Below the door opening of an undercounter refrigerator, a panel closes the cabinet's front. Heights are from the floor, widths from the centreline, in mm.
- Fit between two side flanges with edges at ±270, faces flush.
- Cover the insulating foam, which bonds to the panel's rear. It starts 26.6 up over an air tunnel (±228 wide, roof at 26) and 13.2 up beside it.
- Let cooling air into that tunnel over at least 400 of its width.
- Hold the door seal's magnetic strip, which lies 59.2 to 68.2 up.
- Overlap the chamber lining, whose lower edge is at 61.
- Give M5 screws access to the threads behind it at ±241 and ±262, 30 up. On the right, a hinge and a tapped steel backing clamp the panel between them and carry the door.
- Withstand mopping, detergent and 70% ethanol.
- 12,000 a year.

The panel must close the foam, admit air and hold a magnet, all in one plane. A flat steel blank does this: 0.6 mm galvanised DX51D, stamped and powder coated. It needs no folds, because the foam bonded behind stiffens it and the backing carries the hinge.

- **Width:** 539.2 mm, which leaves a 0.4 mm gap at each side flange.
- **Height:** from 13 to 69 mm above the floor. The top edge ends 0.8 mm above the magnetic strip, so the whole strip lies on steel, and it laps the lining by 8 mm.
- **Air:** a notch 408 mm wide rises to 26 mm, level with the tunnel's roof. With the gap below, that opens 408 × 26 mm, about 106 cm². A notch above 26.6 mm would expose foam.
- **Screws:** four 5.5 mm holes clear M5 screws.

The corners are rounded to 1 mm.

CAD program (CadQuery, mm):

```python
"""Plinth."""

import cadquery as cq

BOTTOM = 12
SHEET = 0.6
SEAM_X = 270
SEAM_GAP = 0.4
PLINTH_TOP = 69
VENT_X = 204
TUNNEL_Z = 26
FLOOR_Z = BOTTOM + SHEET
LOWER_X, LOWER_Z, LOWER_PITCH = 262, 30, 21
LOWER_XS = [LOWER_X + k * LOWER_PITCH for k in (-1, 0, 1)]


def both(half):
    """A symmetric outline from its right half."""
    return half + [(-u, v) for u, v in reversed(half)]


x, z = SEAM_X - SEAM_GAP, FLOOR_Z + 0.4

plinth = (
    cq.Workplane("XZ")
    .polyline(both([(VENT_X, TUNNEL_Z), (VENT_X, z), (x, z), (x, PLINTH_TOP)]))
    .close()
    .extrude(-SHEET)
    .edges("|Y")
    .fillet(1)
)
holes = (
    cq.Workplane("XZ")
    .pushPoints(both([(u, LOWER_Z) for u in LOWER_XS[:2]]))
    .circle(5.5 / 2)
    .extrude(-SHEET)
)

result = plinth.cut(holes)
```
